- One of two legs of the mast behind the pilot of a small multirotor; the mast holds the shoulder belts, the head rest and a camera.
- Datum: where the leg's centre line meets the top face of the truss's top rail. The rail is 20 mm wide and rises 3.5° aft.
- Upper end: 68 mm aft, 190 mm inboard and 469 mm up, under a horizontal cap plate. A separate stay holds the cap fore and aft.
- A round bar of 20 mm for the belts butts on the inner face 214 mm up.
- A folded gusset lies on the outer face, with 4 mm rivets 12 and 30 mm up the leg.
- Belts: half of a 75 kg pilot at 3 g, 1.1 kN forward on the bar, shared by two legs.
- Rail, bar and cap are of weldable aluminium. Two pieces a year.

The belt load on this leg is 550 N forward, 233 mm up a leg of 510. Taken as hinged at both ends, the leg sees 550 × 0.233 × 0.277 / 0.510 = 70 N m. I use 6061-T6 tube, 20 × 30 × 2, with the 30 mm side fore and aft, because that is the way the belts pull. The stress is then 48 MPa, right beside the weld of the bar, where the alloy yields at about 110.

Both ends are sawn on compound angles: the foot to lie on the sloping rail, the top to lie level under the cap.

The gusset's rivets need two 4.1 mm holes in the outer wall, 12 and 30 mm up the leg. Both are drilled through the gusset once the leg is welded in, so that they line up with the gusset's own. A 3 mm hole in the front wall, a quarter of the way up, lets hot air out while the ends are welded shut.

CAD program (CadQuery, mm):

```python
"""Left mast leg, built upright: its origin is the datum, z runs up the leg, x toward its inner face and y forward.

The places below are the craft's: x runs aft from its middle, y to the pilot's right and z up from the ground.
"""

import math
import cadquery as cq

RAIL = (20, 30, 2)
TUBE = (20, 20, 2)
HALF, RAIL_HALF = TUBE[0] / 2, RAIL[1] / 2
SIDE_Y = 215  # middle plane of each side truss
OUTER_Y = SIDE_Y + HALF
TOP_Z, TOP_ANGLE = 512, 3.5  # top rail at x = 0
VENT = 3  # lets the air out of a tube that is welded shut
MAST_FOOT_X, MAST_TOP_X, MAST_TOP_HALF, MAST_TOP_Z = 560, 628, 35, 1030
RIVET_HOLE = 4.1
MAST_RIVETS = (12, 30)  # up the leg; drilled through the gusset after welding
Z = cq.Vector(0, 0, 1)


def slant(angle):
    """The direction that rises aft by this angle."""
    return cq.Vector(math.cos(math.radians(angle)), 0, math.sin(math.radians(angle)))


way = slant(TOP_ANGLE)
TOP_UP = slant(TOP_ANGLE + 90)
MAST_FOOT = cq.Vector(MAST_FOOT_X, -OUTER_Y, TOP_Z + (MAST_FOOT_X * way.z + RAIL_HALF) / way.x)
MAST_TOP = cq.Vector(MAST_TOP_X, -MAST_TOP_HALF, MAST_TOP_Z)  # on the leg's outer face
length = (MAST_TOP - MAST_FOOT).Length
axis = (MAST_TOP - MAST_FOOT).normalized()
MAST_IN = axis.cross(way).normalized()
forward = axis.cross(MAST_IN)


def own(direction):
    return cq.Vector(direction.dot(MAST_IN), direction.dot(forward), direction.dot(axis))


width, depth, wall = RAIL
spare = 2 * depth

tube = (
    cq.Workplane("XY", origin=(0, 0, -spare))
    .rect(width, depth)
    .rect(width - 2 * wall, depth - 2 * wall)
    .extrude(length + 2 * spare)
)

# the foot butts against the top rail, the top is cut level
below = cq.Workplane(cq.Plane(origin=(0, 0, 0), normal=own(TOP_UP))).rect(4 * spare, 4 * spare).extrude(-2 * spare)
above = cq.Workplane(cq.Plane(origin=(0, 0, length), normal=own(Z))).rect(4 * spare, 4 * spare).extrude(2 * spare)

vent = cq.Workplane("XZ", origin=(0, depth / 2, length / 4)).circle(VENT / 2).extrude(wall + 4)
rivets = (
    cq.Workplane("YZ", origin=(-width / 2, 0, 0))
    .pushPoints([(0, distance) for distance in MAST_RIVETS])
    .circle(RIVET_HOLE / 2)
    .extrude(wall + 4)
)

result = tube.cut(below).cut(above).cut(vent).cut(rivets)
```
